An automatic transfer switch has three steel shafts that turn in its sheet-steel frame. Each passage through the sheet needs a bearing.
- The sheet is zinc plated and 2.5 mm thick, and its holes are 13 mm.
- The zinc-plated journals are 9.9 mm across. On two shafts the journal starts level with the sheet's inner face, with a 0.4 mm chamfer.
- At three of the four passages a crank or lever turns with the shaft, 1.0 mm outside the sheet. It may touch the bearing but not the sheet.
- Shafts swing through up to 36.5°, 6,000 times, with grease from assembly only.
- Each opening ends with a crank striking a stop beside the bearing. The bearing takes up to 2.6 kN for an instant (estimated).
- Indoors, in a cabinet that keeps dust out.
- 40,000 a year.

A 9.9 mm journal running straight in 2.5 mm sheet would rub zinc on zinc. I use a flanged bush of sintered bronze, whose pores hold lubricant. It is pressed to shape, and its bore is sized afterwards.

The seat is 13.05 mm for the 13 mm hole, so it holds by its press fit. A smaller nose, 0.3 mm long, starts it straight. The 10 mm bore closes slightly when the bush goes in, and the 0.1 mm over the journal allows for that.

The flange, 16 mm across and 0.9 mm thick, stops the bush at the right depth and gives the crank a bronze face to run against. It leaves 0.1 mm of the 1.0 mm available. It also lengthens the bearing to 3.4 mm, of which the chamfered journals use 3.0. The blow then gives 2,600 / (9.9 x 3.0) = 88 N/mm² for an instant, which an endurance test must confirm.

The model, in OpenSCAD:

```openscad
// Bush.

$fn = 96;

PRESS = 0.05;
SHEET = 2.5;
BUSH_D = 13;
BUSH_FLANGE = [16, 0.9];  // diameter, thickness
JOURNAL = 10;

seat = (BUSH_D + PRESS) / 2;
flange = BUSH_FLANGE[0];
thick = BUSH_FLANGE[1];

// The profile is in (radius, height).
rotate_extrude()
    polygon([
        [JOURNAL / 2, -SHEET],
        [seat - 0.5, -SHEET],
        [seat - 0.2, 0.3 - SHEET],
        [seat, 0.3 - SHEET],
        [seat, 0],
        [flange / 2, 0],
        [flange / 2, thick],
        [JOURNAL / 2, thick]
    ]);
```
